- Fixes the top of a neck bellows under a robot's tilting camera head, and is the face on which the tilt ends.
- Datum: centre of the head floor's 92 x 140 opening, in the floor's underside, x sideways, y back, mm. The frame lies flat against this floor, which is aluminium.
- Bellows: fabric, 128 x 204 outside with pleats 8 deep, bonded from below.
- M4 screws come down through the floor at (±40, ±84), and through the two shaft hubs at (±55, ±15).
- The tilt drive and slack cables stand up through the middle: leave 85 x 125 open.
- Two rubber buffers, 15 across, meet it from below at x -26, y ±81, with up to 240 N.
- Indoors. One per robot, 200 a year.

The frame is both nut plate and stop, so it is 4 mm S235: M4 gets more than five turns in it, and steel threads bear repeated service better than soft sheet. It is cut flat by laser and tapped, with no bends.

The outside, 128 x 204 mm, follows the bellows and gives the fabric a bonding land all round. The opening is 92 x 140 mm. That leaves side bands 18 mm wide, with the hub screws in their middle, and end bands 32 mm wide.

The wide ends are there for the buffers, which cover y 73.5 to 88.5 and so land on full metal. The frame lies against the head floor, so the 240 N goes straight into that and hardly bends the band. The threads are plugged while the frame is powder-coated.

The model, in CadQuery:

```python
"""Upper frame. z = 0 is its lower face; the head floor's underside, the brief's datum, lies on z = 4."""

import cadquery as cq

FRAME_T = 4
BELLOWS_W = 128
BELLOWS_L = 204
HEAD_HUB_X = 55
HEAD_HUB_SCREW = 15
UPPER_OPENING = (92, 140)
UPPER_SCREW = (40, 84)
ON_FLOOR = (True, True, False)
CORNERS = [(-1, -1), (1, -1), (1, 1), (-1, 1)]


def four(x, y):
    return [(sx * x, sy * y) for sx, sy in CORNERS]


def slab(w, l, h, radius):
    return cq.Workplane("XY").box(w, l, h, centered=ON_FLOOR).edges("|Z").fillet(radius)


HEAD_HUB_SPOTS = four(HEAD_HUB_X, HEAD_HUB_SCREW)

plate = slab(BELLOWS_W, BELLOWS_L, FRAME_T, 4).cut(slab(*UPPER_OPENING, FRAME_T, 4))

screw_holes = (
    cq.Workplane("XY")
    .pushPoints(four(*UPPER_SCREW) + HEAD_HUB_SPOTS)
    .circle(4 / 2)
    .extrude(FRAME_T)
)

result = plate.cut(screw_holes)
```
